We need a support that holds a drone's arm tube between two flat plates. Take the tube's axis as datum. The tube is carbon, 50 mm outside with a wall of only 1 mm, and must not be squeezed. The plates are 2 mm thick, their inner faces lie 28 mm above and below the axis, and they may be slotted. M3 bolts run from plate to plate, 28.5 mm either side of the axis.

Half of the tubes' supports also set the tube's angle, with a 3 mm dowel that enters from above; one design should serve both. The worst load is 1,255 N across the tube, from rotor thrust, in either direction. The parts see damp air inside a closed hull. Each aircraft has twelve, so 1,800 a year.

A split clamp would grip by squeezing, which a 1 mm carbon wall can't take. So this is a closed ring, bored to 50.2 mm for a bond line of 0.1 mm all round. The bolts pass through solid posts, 56 mm tall, that fill the gap between the plates. Bolt tension goes into the posts and not into the tube. In damp air carbon corrodes aluminium that it touches, so the epoxy is mixed with glass beads finer than 0.1 mm, which keep the tube off the bore.

The blank is laser cut from 6 mm 6061-T6. The bolt holes are drilled from both ends, because they run 56 mm through a post 6 mm square, and the bore is then milled to size. The four corners between crown and posts are scooped out to save mass, which leaves about 2.8 mm of ring there; between bore and bolt hole it is 1.7 mm.

A 6 mm tab on each crown enters a slot in the plate and places the saddle. A 3.1 mm hole through the upper crown takes the dowel; where no dowel is needed it stays empty.

CAD program (OpenSCAD, mm):

```openscad
// Saddle. A closed ring between the lower plate and the upper one, the deck: the arm tube is bonded in it, along z, with y up, and the bolts pass through solid posts.

$fn = 96;

TUBE_D = 50;
M3_CLEAR = 3.4;
BOND = 0.2;
PLATE_T = 2;
SADDLE_H = 28;
SADDLE_W = 63;
SADDLE_T = 6;
SADDLE_CROWN = 20;
SADDLE_SCOOP = 15;
BOLT_OFFSET = 28.5;
SADDLE_BORE = TUBE_D + BOND;
TAB_W = 6;
DOWEL_HOLE_D = 3.1;
DECK_Z = SADDLE_H + PLATE_T;
SCOOP_R = 3;
eps = 0.1;

// A rectangular block with its four corners scooped out between crown and bolt posts, and a tab on each crown.
module saddle_outline() {
    post = 2 * BOLT_OFFSET - SADDLE_W / 2;
    // the scoop's slope runs on to twice its length, so that only its bottom corner is rounded within the block
    far_x = SADDLE_CROWN - post;
    far_z = 2 * SADDLE_H - SADDLE_SCOOP;
    difference() {
        square([SADDLE_W, 2 * SADDLE_H], center = true);
        for (x = [-1, 1], z = [-1, 1])
            offset(r = SCOOP_R) offset(delta = -SCOOP_R)
                polygon([
                    [x * far_x, z * far_z],
                    [x * post, z * SADDLE_SCOOP],
                    [x * post, z * far_z]
                ]);
    }
    square([TAB_W, 2 * DECK_Z], center = true);
}

module saddle() {
    difference() {
        linear_extrude(SADDLE_T, center = true)
            saddle_outline();
        cylinder(d = SADDLE_BORE, h = SADDLE_T + 2 * eps, center = true, $fn = 192);
        for (x = [-1, 1])
            translate([x * BOLT_OFFSET, 0, 0])
                rotate([90, 0, 0])
                    cylinder(d = M3_CLEAR, h = 2 * SADDLE_H + 2 * eps, center = true);
        rotate([-90, 0, 0])
            cylinder(d = DOWEL_HOLE_D, h = DECK_Z + eps);
    }
}

saddle();
```
